This is the middle reduction in a toy car's wheel drive, needed 200,000 times a year. It turns freely on a fixed 2 mm dowel between two walls 13.1 apart. Measured from 0.2 off the inner wall, a 12-tooth nylon pinion of module 0.5, 3 to 7.6 out, drives it; it drives a 38-tooth nylon wheel, 8.8 to 11.8 out. Both have centres 12.5 away, and profile shifts of +0.3 and −0.3. The driving gear's own wheel, 0.5 to 3 out, comes within 2.65 of the dowel's axis. The driven wheel's axle is 3.6 thick, and its hub starts 7.8 out. At stall the driven wheel takes 80 N mm; normal speed here is about 900 rpm. The teeth are lightly greased.

Centres of 12.5 at module 0.5 leave 50 teeth per pair, so this piece carries a 38-tooth wheel and a 12-tooth pinion. I mould them as one cluster in acetal, which runs well against nylon.

The wheel lies 4.8 to 7.3 out, inside the width of its driver and 0.5 short of the next hub. Its tip radius of 9.85 passes the axle with 0.85 to spare. The pinion runs from 7.3 to 12.2 and covers the driven wheel. At stall its teeth carry 80 / 9.5 = 8.4 N, about 8.4 / (3 × 0.5 × 0.3) = 19 MPa.

The hub is 4.3 mm across, since the neighbouring wheel comes within 2.65 of the axis. It is 12.8 long and so sets the end play. Two tapered core pins meet in the bore, which is 2.12 at its narrowest. The mould parts between wheel and pinion.

The model, in build123d:

```python
"""Second gear."""

import math
from build123d import *

DRAFT = 1
LEAD_IN = 0.3
TRAVEL_MODULE = 0.5
TRAVEL_WHEEL = 38
TRAVEL_HUB = 12.8
TRAVEL_DOWEL = 2
LIFT_PINION = 12
SHIFT = 0.3  # pinions are shifted outward, wheels inward


def post(at, d, start, end, draft=0, plane=Plane.XY):
    """A round boss, peg or hole, d across at its start."""
    foot = Plane(plane.from_local_coords((at[0], at[1], start)), x_dir=plane.x_dir, z_dir=plane.z_dir * math.copysign(1, end - start))
    length = abs(end - start)
    return Solid.make_cone(d / 2, d / 2 - length * math.tan(math.radians(draft)), length, foot) if draft else Solid.make_cylinder(d / 2, length, foot)


def gear(module, teeth, start, end, shift=0, backlash=0.15, helix=0):
    """Involute teeth of 20 degrees, the first on +x."""
    pitch, angle = module * teeth / 2, math.radians(20)
    base, tip, root = pitch * math.cos(angle), pitch + module * (1 + shift), pitch - module * (1.25 - shift)
    involute = lambda r: math.tan(a := math.acos(min(base / r, 1))) - a
    half = lambda r: (module * (math.pi / 2 + 2 * shift * math.tan(angle)) - backlash * module) / (2 * pitch) + involute(pitch) - involute(r)
    spot = lambda r, k, way: (r * math.cos(a := 2 * math.pi * k / teeth + way * half(r)), r * math.sin(a), start)
    radii, edges = (root, (root + tip) / 2, tip), []
    for k in range(teeth):
        edges += [Edge.make_three_point_arc(*(spot(r, k, -1) for r in radii)), Edge.make_line(spot(tip, k, -1), spot(tip, k, 1))]
        edges += [Edge.make_three_point_arc(*(spot(r, k, 1) for r in radii[::-1])), Edge.make_line(spot(root, k, 1), spot(root, k + 1, -1))]
    twist = math.degrees((end - start) / 2 * math.tan(math.radians(helix)) / pitch)
    if twist:
        return Solid.make_loft([Rot(0, 0, -twist) * Wire(edges), Pos(0, 0, end - start) * Rot(0, 0, twist) * Wire(edges)], ruled=True)
    return Solid.extrude(Face(Wire(edges)), (0, 0, end - start))


def lead_in(at, d, mouth, inward, plane=Plane.XY):
    """The chamfer at the mouth of a bore."""
    way = math.copysign(1, inward)
    return post(at, d + 2 * LEAD_IN + 0.2, mouth - 0.1 * way, mouth + (LEAD_IN + 0.2) * way, 45, plane)


def waisted(at, d, start, end, waist=None):
    """A long bore, made by two tapered core pins that meet at its waist."""
    return [*(post(at, d, (start + end) / 2 if waist is None else waist, z, -0.55) for z in (start - 1, end + 1)), lead_in(at, d + 0.1, start, 1), lead_in(at, d + 0.1, end, -1)]


module = TRAVEL_MODULE
wheel = TRAVEL_WHEEL
wheel_z = (4.8, 7.3)
pinion_module = TRAVEL_MODULE
pinion_z = (7.3, 12.2)
hub = 4.3
hub_z = (0, TRAVEL_HUB)
bore = TRAVEL_DOWEL + 0.12

with BuildPart() as part:
    add([gear(module, wheel, *wheel_z, -SHIFT), gear(pinion_module, LIFT_PINION, *pinion_z, SHIFT)])
    add([post((0, 0), hub, sum(wheel_z) / 2, end, DRAFT) for end in hub_z if not min(*wheel_z, *pinion_z) <= end <= max(*wheel_z, *pinion_z)])
    add(waisted((0, 0), bore, *hub_z), mode=Mode.SUBTRACT)

result = part.part
```
